A robot arm stands on a welded steel pedestal, a square column on a floor plate. The joint between the two needs stiffening on all four sides.

1. Column: 200 mm square, 8 mm wall, 478 mm high, standing in the middle of the plate.
2. Floor plate: 546 mm square, 20 mm thick. This leaves 173 mm from the column's face to the plate's edge.
3. Floor anchors sit in the plate's corners, 240 mm from both centre lines, and must stay free for a spanner.
4. One piece stands upright on the middle of each column face.
5. Load: an overturning moment of about 1.5 kN m in any direction, reversing with every stroke.
6. The pedestal is welded, then painted. Hands and feet will brush against the piece.
7. 1600 a year.

The piece has to carry the column's moment out into the plate, so it is a triangle: 152 mm along the plate and 198 mm up the column. It ends 21 mm inside the plate's edge, which leaves room for the weld round its toe.

If one opposite pair takes the whole moment, each toe carries 1500/0.504 = 3.0 kN. At the column, a section 10 x 198 mm then sees 3000 × 152/65,300 = 7 N/mm². Strength is no concern. The 10 mm thickness is there for stiffness and a sound fillet weld.

Both tips are cut blunt, 5 mm at the toe and 3 mm at the top, because a feather edge would burn away in welding. The inner corner stays square, so the column's own weld must stop short on either side of it.

It is laser-cut from S235 plate and tumbled to take the edge off. Paint follows with the whole pedestal.

CAD program (OpenSCAD, mm):

```openscad
// Foot gusset, drawn lying flat: X runs out along the floor plate, Y up the column, Z through the thickness. The origin lies in the square inner corner, on one face.

$fn = 96;

GUSSET_T = 10;
FOOT_GUSSET = [152, 198];

module gusset_face(size) {
    polygon([[0, 0], [size[0], 0], [size[0], 5], [3, size[1]], [0, size[1]]]);
}

// A flat piece t thick
module plate(t) {
    linear_extrude(height = t) children();
}

plate(GUSSET_T) gusset_face(FOOT_GUSSET);
```
